- Covers the screw at each end of a mini stepper's axle, so that shoes and fingers meet no edges.
- Datum: the inner face of a fixed steel washer, 34 mm across and 2 mm thick, on the axle's end.
- The screw's head is 14 mm across and ends 8.4 mm outward of the datum.
- Inward of the washer, the pedal arm's round end, 32 mm across, turns about the same axis. It starts about 0.5 mm from the datum and must stay free.
- The pedal sweeps past 25 mm from the axis.
- Knocks from shoes are the only load. It must come off for service.
- 200,000 a year.

The washer stands still while the arm turns, so the cap holds on the washer alone. It is moulded in PP, which is tough and springy enough for a snap fit, and this needs no further piece.

A bead with a 33.1 mm bore snaps behind the 34 mm washer, 0.45 mm deep all round. A shoulder rests on the washer's outer face. The bead leaves 0.55 mm round the turning 32 mm end.

The dome is 13 mm high outside and 11.4 mm inside, which clears the screw's head by 3 mm. Its walls are 1.4 to 2 mm, thinnest round the washer, and the large outer radius leaves nothing for a shoe to catch. At 37.4 mm across it stays well inside the pedal's sweep.

The part in CadQuery (millimetres):

```python
"""Dome cap. Its bead snaps behind the end washer, which lies on z = 0"""

import cadquery as cq

END_WASHER_D, END_WASHER_T = 34, 2

r, t = END_WASHER_D / 2, END_WASHER_T

# half section (r, z)
outer_corner = (r + 0.6, 12)
inner_corner = (r - 1.1, 10.4)
corners = [
    (r + 0.2, -1.8),
    (r + 1.7, -1.8),
    outer_corner,
    (0, 13),
    (0, 11.4),
    inner_corner,
    (r - 0.6, t),
    (r + 0.02, t),
    (r + 0.06, 0.1),
    (r - 0.45, -0.4),
    (r - 0.45, -0.7),
]

section = (
    cq.Sketch()
    .polygon(corners + corners[:1])
    .vertices(cq.selectors.NearestToPointSelector((*outer_corner, 0)))
    .fillet(8)
    .reset()
    .vertices(cq.selectors.NearestToPointSelector((*inner_corner, 0)))
    .fillet(6.4)
    .reset()
)

result = cq.Workplane("XZ").placeSketch(section).revolve(360, (0, 0, 0), (0, 1, 0))
```
